At each end of a small gantry frame, one piece joins the feet of the front and rear posts and stands the frame on the bench. Take the middle between the posts and their outer end faces as datum. The posts' outer sides lie at ±140 mm, and each post is 30 mm wide. M6 bench bolts come up at ±127 mm, 17 mm outside the end faces, each through a rubber ring foot of 22 mm diameter. A foot carries up to 80 N. Hands reach the piece when the machine is carried. Twenty a year are needed.

One piece has to be both a tie and a foot, which an angle does without a weld of its own. I use 30 x 30 x 2 mild steel, 280 mm long. The upright leg lies flat against both posts, and the other leg points outward over the bench.

A 22 mm foot centred 17 mm out covers 6 to 28 mm, so it fits wholly under the 30 mm leg. The foot's load acts 15 mm from the upright leg: 80 x 15 = 1,200 N mm. Spread over about 28 mm of length, that is 64 MPa in 2 mm steel.

The two bolt holes are 6.6 mm, drilled before welding. At 280 mm the sawn piece is too long for the tumbler, and the program draws its edges sharp. They must be broken by 0.25 mm with a file before welding, for the hands that carry it. It is painted with the frame.

CAD program (FreeCAD, mm):

```python
"""Base tie. Its flat leg points outward, and is the foot of the frame."""

import FreeCAD as App
import Part
from FreeCAD import Vector

LEG, WALL = 30, 2                        # steel angle and flat of the frame
CLEAR = {3: 3.4, 4: 4.5, 5: 5.5, 6: 6.6}
WIDTH = 280
PAD_OUT, PAD_Y = 17, 127
UP = Vector(0, 0, 1)


def angle_bar(start, end, size=(LEG, LEG, WALL)):
    """Angle along X, heel on the axis, legs toward +Y and +Z."""
    wide, high, wall = size
    points = [(0, 0), (wide, 0), (wide, wall), (wall, wall), (wall, high), (0, high), (0, 0)]
    profile = Part.makePolygon([Vector(start, y, z) for y, z in points])
    return Part.Face(profile).extrude(Vector(end - start, 0, 0))


start = -WIDTH / 2
end = WIDTH / 2
holes = [Part.makeCylinder(CLEAR[6] / 2, WALL, Vector(s * PAD_Y, PAD_OUT, 0), UP) for s in (-1, 1)]

bar = angle_bar(start, end)
result = bar.cut(holes)
Part.show(result)
```
